A stick-slip piezo drive needs a frame that holds its stack and friction tip and presses the tip on a moving track. One frame must suit two kinds of housing, 240 a year in all.

Datum: housing seat y 0, x along the travel.
- Track at y 4.5. In one housing it is only sure to cover x -9 to 9.
- Bay x -25 to 20; in one housing, walls 4.46 apart locate the foot.
- M2 screw from the housing at x 15.
- Spring, 3.4 diameter, 3 long when set, 30 N toward the track, at x -21 in one housing and -15 in the other. It stands on a set screw in the housing that ends at y 0.5.
- Piezo stack 9 x 2 x 3, 6.5 microns, 24 N/micron, bonded by its ends; it must stay in compression and free of bending.
- Alumina tip, 2 diameter, 0.8 high, bonded.
- Tip force 50 to 70 N.

Everything that bends lies in one flat outline, so I wire-erode it from hardened 17-4PH, 4.4 thick.

A foot with an M2 thread carries a hinge 0.5 thick, and from it a lever runs to two spring cups, one for each housing. The tip sits 14.8 from the hinge and the springs at 33.4 and 27.4. The 30 N therefore becomes 68 or 56 N.

The stack lies on the track side of the lever, where the spring's bending squeezes it. Below it the lever is only 1.3 thick over 11.6. It yields at about 3 N/micron on the stack's line, little against the stack's 24. A pad covers each end face and hangs on a 0.3 link in the stack's axis, which keeps bending out of the ceramic.

The tip's pocket, 2.05 wide and 0.4 deep, is in a head on two 0.4 webs. The lever starts 0.2 off the seat so that it can float.

CAD program (build123d, mm):

```python
"""Flexure frame."""

from build123d import *

FRAME_T = 4.4
FRAME_H = 4.1
FRAME_GAP = 0.2
FRAME_R = 0.15
DRIVE_SCREW_X, HEEL_X, TOE_X, TAIL_X, TAIL_H = 15, 18, 13, -23.5, 4
HINGE_L, HINGE_T, LEVER_TOP, ANVIL_L = 1.2, 0.5, 1.5, 1.2
PIEZO, PIEZO_Y = (9, 2, 3), 3  # the gap is cut to the stacks' measured length plus the glue lines
PAD_L, PAD_Y, LINK_L, LINK_T = 0.8, 1.85, 0.5, 0.3  # a pad covers each end of the stack, and hangs on a link in its axis
PIEZO_X = TOE_X - HINGE_L - ANVIL_L - LINK_L - PAD_L - PIEZO[0] / 2
HEAD_L, HEAD_T, WEB_T, WEB_Y, SLIT = 2.8, 0.9, 0.4, 1.9, 0.4
TIP_SUNK = 0.4
TIP_SEAT = 2.05
TIP_X = PIEZO_X - PIEZO[0] / 2 - PAD_L - LINK_L - HEAD_L / 2
X_CUP, Y_CUP = -21, -15  # the spring's place in a carriage and in a cross stage: 68 and 56 N at the tip, 14 and 11 N of friction at 0.2
CUP_D, CUP_FLOOR = 3.5, 3.5


def mirrored(half):
    return [(-x, y) for x, y in half] + half[::-1]


def frame_outline():
    """Foot, hinge, anvil, the stack's two pads, the tip's head on two webs, and the lever out to the spring; and the window between the webs.

    The lever's bend keeps the stack in compression, and the links keep bending out of it. Friction winds up 3 micron of the
    tip's 7.5 micron stroke, which leaves a thrust of 8 N in a carriage and 7.5 N in a cross stage.
    """
    hinge, low, high = TOE_X - HINGE_L, PIEZO_Y - HINGE_T / 2, PIEZO_Y + HINGE_T / 2
    face, rear, root = PIEZO[0] / 2, PIEZO[0] / 2 + PAD_L, PIEZO[0] / 2 + PAD_L + LINK_L
    below, above, front, back, under = PIEZO_Y - LINK_T / 2, PIEZO_Y + LINK_T / 2, TIP_X + HEAD_L / 2, TIP_X - HEAD_L / 2, FRAME_H - HEAD_T
    pad = [(root, FRAME_H), (root, above), (rear, above), (rear, FRAME_H), (face, FRAME_H), (face, PAD_Y), (rear, PAD_Y), (rear, below),
           (root, below), (root, LEVER_TOP)]
    outline = [(TAIL_X, FRAME_GAP), (hinge, FRAME_GAP), (hinge, low), (TOE_X, low), (TOE_X, 0), (HEEL_X, 0), (HEEL_X, FRAME_H),
               (TOE_X, FRAME_H), (TOE_X, high), (hinge, high), (hinge, FRAME_H), *[(PIEZO_X - x, y) for x, y in mirrored(pad)],
               (back, FRAME_H), (back, WEB_Y), (back - SLIT, WEB_Y), (back - SLIT, TAIL_H), (TAIL_X, TAIL_H)]
    return outline, [(back + WEB_T, WEB_Y), (front - WEB_T, WEB_Y), (front - WEB_T, under), (back + WEB_T, under)]


outline, window = frame_outline()
with BuildPart() as frame:
    with BuildSketch() as section:
        Polygon(*outline, align=None)
        Polygon(*window, align=None, mode=Mode.SUBTRACT)
        fillet(section.vertices().filter_by_position(Axis.Y, FRAME_GAP / 2, CUP_FLOOR), FRAME_R)
    extrude(amount=FRAME_T / 2, both=True)
    with Locations(Plane.XZ):
        with Locations((DRIVE_SCREW_X, 0)):
            Hole(2 / 2)
        with Locations((X_CUP, 0), (Y_CUP, 0)):
            Hole(CUP_D / 2, CUP_FLOOR)
    with Locations(Plane.XZ.offset(-FRAME_H)), Locations((TIP_X, 0)):
        Hole(TIP_SEAT / 2, TIP_SUNK)

result = frame.part
```
